A floor robot parks over a suction port in its station, and this part closes the gap round that port. Take the station's top face as z = 0. The robot's flat belly comes to rest parallel to it at z = 4.4, and may dip 0.4 lower while the robot slides in from the front.

The port is 70 × 26 mm. A fixed collar round it is 72.7 × 28.7 mm outside, with R 4.3 corners, and stands 2.6 high. The part is glued to the top face, round this collar. Ribs leave 82 mm of width for the part, centred on the port, and 4.9 mm ahead of the port's front edge.

Suction reaches 20 kPa for some seconds, once or twice a day, with dust and grit about. The part must not hold the robot up. We need 200,000 a year.

The joint has to seal with almost no closing force, so I let the suction do the work. A thin lip flares outward at 22°. Outside air then pushes it up against the belly, harder as suction rises.

The free height is 5.0 mm against a gap of 4.4 mm, so the lip is bent 0.6 mm at rest and 1.0 mm at the lowest pass. The lip is 0.8 mm thick measured level, 0.74 mm square to its face, and 2.6 mm high, soft enough to fold without lifting the robot.

Below it stands a foot 1.8 mm thick and 2.4 mm high. Its inside is 73 × 29 mm, about 0.15 mm clear of the collar on each side, so the collar backs it when suction pulls inward. At its top the free lip measures 76.7 × 32.7 mm, inside the ribs.

Bent, it spreads further. Its slope is 2.8 mm long, so at the lowest pass, pressed to 1.6 mm high, it reaches √(2.8² − 1.6²) = 2.3 mm outward. A lip 1.0 mm thick, flush with the foot's outside, would then reach 5.6 mm from the port's edge and strike the front ribs by 0.7 mm, and by 0.4 mm at rest. So the lip stands flush with the foot's inside, and is only 0.8 mm thick. It reaches 1.5 + 0.8 + 2.3 = 4.6 mm, or 4.75 mm if the ring is glued 0.15 mm off centre, and clears the ribs at 4.9 mm. The sides clear too, at 79.2 mm of the 82 mm.

EPDM suits a part that is bent daily and stays compressed for hours. The flare and the step from foot to lip need a moulded ring. A die-cut flat one could not have them. Outside, between foot and lip, runs a groove 1 mm deep. A middle plate in the mould forms it, and the thin lip folds inward to come out of that plate.

CAD program (OpenSCAD, mm):

```openscad
// Port seal. Its lip flares outward, so that suction presses it harder on the belly; the collar backs its foot.
// The station's top face, z = 0 in the brief, lies at z = 5.6 here; the front is toward -y.

$fn = 96;
eps = 0.01;

BELLY = 10;
STATION_PORT = [-35, 35, 22, 48];
PORT_R = 3;  // corner radius of the port's outline; it grows with the outline
HUMP = 5.6;

LIP_ROOT = HUMP + 2.4;
LIP_TOP = BELLY + 0.6;
LIP_FLARE = 22;

// The port's outline, grown by by0 at z0 and by by1 at z1.
module pad(by0, by1, z0, z1) {
    hull()
        for (x = [STATION_PORT[0] + PORT_R, STATION_PORT[1] - PORT_R],
             y = [STATION_PORT[2] + PORT_R, STATION_PORT[3] - PORT_R])
            translate([x, y, z0])
                cylinder(h = z1 - z0, r1 = PORT_R + by0, r2 = PORT_R + by1);
}

module block(by, z0, z1) {
    pad(by, by, z0, z1);
}

// A flaring pad, grown by "by" at the lip's root.
module flared(by, z0, z1) {
    pad(by + (z0 - LIP_ROOT) * tan(LIP_FLARE),
        by + (z1 - LIP_ROOT) * tan(LIP_FLARE), z0, z1);
}

// the lip stands flush with the foot's inside, so that it clears the front ribs when bent
module lip() {
    difference() {
        union() {
            block(3.3, HUMP, LIP_ROOT);
            flared(2.3, LIP_ROOT - eps, LIP_TOP);
        }
        block(1.5, HUMP - eps, LIP_ROOT + eps);
        flared(1.5, LIP_ROOT, LIP_TOP + eps);
    }
}

lip();
```
